Children push the charging plug hard into a toy submarine's nose. The socket is only glued into a thin plate there, and that glue keeps water out. This part takes the push instead. Datum: nose on the hull's axis; x aft, z up, mm.

- Socket: body 7 wide, 4 high, to x 14.3; pins to x 15.5. Flange 8.6 x 5.6, rear face x 9.2.
- Push: 50 N aft.
- Support: end of the hull tube at x 20, an oval ring whose face is 0.6 thick and 26.6 wide.
- The bow round it is 26.8 wide inside at x 19.
- A steel plate lies below z -4.9, from x 22.5 aft. Two ribs in the bow butt its end and run forward from it at y ±2.5; near x 19 their tops are at z -4.86. The circuit board is above z 4, and leads pass under it.
- A lithium cell starts at x 22.5 and must be screened from the socket's pins.
- Two leads come down to the pins from above.
- Dry inside. 200,000 a year.

The push starts at a small flange in the middle and must end on a ring 27 mm wide, so the brace is a trough on a cross wall.

The trough is open above for the leads and has 1 mm walls. Its front edge bears on the flange's sides and bottom over about 11 mm2: 50 N gives 5 MPa. Two webs spread from it to the sides of the wall, whose ends stand 0.05 mm off the tube. With 0.02 mm at the flange, only 0.07 mm can close before the tube takes the load. Until then the socket's own glue holds the push, and at 50 N the wall also bends by about 0.1 mm. A hard glue would be loaded first and could crack. An elastic one in the 0.075 mm gap between socket and plate could tear, as 0.2 mm is nearly three times that gap. So the socket must not be glued in that gap or under its flange, but sealed with a bead of neutral silicone round the flange's edge, 1 mm wide and no higher than the flange: 0.2 mm shears it by only a fifth of its width.

The wall is 1.2 mm thick and ends at x 19.95, so it also stands between the socket's pins and the cell. It runs from just above the bow's two ribs to z 2.2, which leaves 1.8 mm under the board for leads.

It is moulded in ABS like a tray, with trough and webs drafted in one direction, and glued in place.

The part in build123d (millimetres):

```python
"""Socket brace. A wall between the socket's pins and the cell. Its trough bears on the socket's flange, and the wall's ends on the hull tube, so that the plug's push is not left to the socket's glue."""

import math
from functools import cache
from build123d import *

WIDTH = 30
HULL_Y, HULL_Z = WIDTH / 2, 16  # half axes of the oval middle body
NOSE_X = 2.3
NOSE_R = 6.25
BOW_X = 22.5
BOW_ROWS = ((NOSE_X, NOSE_R, NOSE_R), (4, 7.9, 8.05), (7, 10.1, 10.4), (11, 12.2, 12.7), (15, 13.7, 14.4), (19, 14.6, 15.5), (BOW_X, HULL_Y, HULL_Z))  # x, half width, half height
WALL = 1.2
RIB = 1
CORE_DRAFT = 0.6
GAP, LEAD_IN = 0.05, 0.3  # glue gap and play between mouldings, on each side; chamfer on spigots and bores
PLAY = 0.15  # across a seat or slot that takes a bought or stamped part
LAP = 2.5
FORE_END = BOW_X - LAP
BALLAST_T = 5
BALLAST_Z = -9.9
BALLAST_TOP = BALLAST_Z + BALLAST_T
LAMP_X = 8.2
SOCKET_FLANGE_T = 1
BRACE_X, BRACE_TOP, BRACE_WEB = FORE_END - GAP, 2.2, ((12.5, 4), (FORE_END - WALL, 12.5))  # the socket's brace: its aft face, its upper edge, and the edge of its webs in plan
SOCKET = (7, 4, 9)
FAR = 30  # reaches past the hull on every side
TOUCH = 0.02  # play of a part that lies on its seat


def slope(angle):
    return math.tan(math.radians(angle))


def block(x0, x1, y0, y1, z0, z1):
    return Solid.make_box(abs(x1 - x0), abs(y1 - y0), abs(z1 - z0), Plane((min(x0, x1), min(y0, y1), min(z0, z1))))


def rib(x0, x1, y, z, w, h):
    """A rib along x, w by h at x0, that grows toward x1 by the core's draft."""
    grow = 2 * abs(x1 - x0) * slope(CORE_DRAFT)
    return Solid.make_loft([Wire.make_rect(w + g, h + g, Plane((x, y, z), x_dir=(0, 1, 0), z_dir=(1, 0, 0))) for x, g in ((x0, 0), (x1, grow))], ruled=True)


def channel_mouth(x, way, z, w, h):
    """The lead-in at the mouth of a channel, w by h, that runs that way along x."""
    return Solid.make_loft([Wire.make_rect(w + g, h + g, Plane((x + way * deep, 0, z), x_dir=(0, 1, 0), z_dir=(1, 0, 0))) for deep, g in ((0, 2 * LEAD_IN), (1.5 * LEAD_IN, -LEAD_IN))], ruled=True)


def guideway(mouth, seat, z, w, h):
    """The room for a part that slides along x from the mouth to its seat, where it is w by h."""
    grow = 2 * abs(seat - mouth) * slope(CORE_DRAFT)
    return [rib(seat, mouth, 0, z, w, h), channel_mouth(mouth, math.copysign(1, seat - mouth), z, w + grow, h + grow)]


def outline(x, wide, high, lobe=0, waist=0, steps=10):
    """A section of the hull: an oval, or two lobes with a blended waist between them."""
    r = wide - lobe
    low = min(waist / high, 0.9999) * r if lobe else r
    blend = (lobe**2 + low**2 - r**2) / (2 * (r - low)) if lobe else 0
    lean = math.asin(lobe / (r + blend))
    quarter = []
    for k in range(steps + 1):
        run = k / steps * (blend * lean + r * (lean + math.pi / 2))
        if run < blend * lean:
            y, z = blend * math.sin(run / blend), low + blend * (1 - math.cos(run / blend))
        else:
            turn = (run - blend * lean) / r - lean
            y, z = lobe + r * math.sin(turn), r * math.cos(turn)
        quarter.append((y, z * high / r))
    half = [(y, -z) for y, z in quarter] + quarter[-2:0:-1]
    points = [Vector(x, side * y, side * z) for side in (1, -1) for y, z in half]
    return Wire(Edge.make_spline(points, periodic=True, parameters=list(range(len(points) + 1))))


@cache
def skin(rows, inset=0):
    """The bow or the tail lofted through its rows, or what lies an inset under that skin."""
    sections = []
    for k, (x, wide, high, *lobes) in enumerate(rows):
        a, b = rows[max(k - 1, 0)], rows[min(k + 1, len(rows) - 1)]
        less_y, less_z = (inset * math.hypot(1, (b[i] - a[i]) / (b[0] - a[0])) for i in (1, 2))
        sections.append(outline(x, wide - less_y, high - less_z, *((lobes[0], lobes[1] - less_z) if lobes else ())))
    return Solid.make_loft(sections)


front, face = LAMP_X + SOCKET_FLANGE_T + TOUCH, BRACE_X - WALL
draft = (face - front) * slope(CORE_DRAFT)
half, floor = (SOCKET[0] + PLAY) / 2 + draft + RIB, -(SOCKET[1] + PLAY) / 2 - draft - RIB
with BuildPart() as brace:
    add(skin(BOW_ROWS, WALL + GAP))
    add(block(face, BRACE_X, -FAR, FAR, BALLAST_TOP + 2 * GAP, BRACE_TOP), mode=Mode.INTERSECT)
    with BuildPart():
        top = BRACE_TOP - draft
        add(rib(front, face, 0, (floor + top) / 2, 2 * half, top - floor))
        with BuildPart():
            with BuildSketch():
                Polygon(*[(x, -y) for x, y in BRACE_WEB], *BRACE_WEB[::-1], align=None)
            extrude(amount=-FAR)
            add(rib(front, face, 0, floor + RIB / 2, 2 * HULL_Y, RIB), mode=Mode.INTERSECT)
        add(guideway(front, face, SOCKET[1] / 2, SOCKET[0] + PLAY, 2 * SOCKET[1] + PLAY)[0], mode=Mode.SUBTRACT)

result = brace.part
```
